The deck under a robot arm is a welded frame of 75 mm square tubes, 6 mm thick, with a 15 mm plate on top. Below, three bays between the tubes are open, each 355 mm by 410 mm. When the arm reaches sideways, its peak torque of 2,450 N m twists the frame about its long axis. This piece closes one bay near the bottom of the tubes, so that the frame resists that twist. Welds run round the bay's inner corners, where tube meets tube. The deck is moved by a motor, so weight counts. 300 are needed a year.

A thin sheet is enough once it closes the section, because it then works in shear. The closed cell is about 416 mm wide and 68 mm high. The shear flow is 2,450,000 / (2 × 28,500) = 43 N/mm, or 11 MPa in 4 mm of steel. Open, the frame relies on the top plate and the tubes' own stiffness; closed, it is about five times as stiff in twist. A thicker floor would add weight where the stress is already low, and a much thinner one would warp when welded.

A welded bay easily comes out 1 mm small, and a blank of the bay's full 355 × 410 mm then wouldn't go in. So this one is cut to 353 × 408 mm, which leaves 1 mm all round for the weld to bridge. Its corners are rounded to 10 mm. That clears the welds between the tubes and leaves small openings, so the closed box can breathe. It is laser-cut from S235 to weld to the tubes, and needs no other work.

The model, in CadQuery:

```python
"""Deck floor."""

import cadquery as cq

TUBE = 75
FRAME_FLOOR_T = 4
DECK_W = 560
DECK_BAY = 430
WELD_GAP = 1  # all round, as a welded bay may come out small

bay = DECK_BAY
width = DECK_W

result = (
    cq.Workplane("XY")
    .rect(bay - TUBE - 2 * WELD_GAP, width - 2 * TUBE - 2 * WELD_GAP)
    .extrude(FRAME_FLOOR_T)
    .edges("|Z")
    .fillet(10)  # its corners clear the ties' welds, and vent the box
)
```
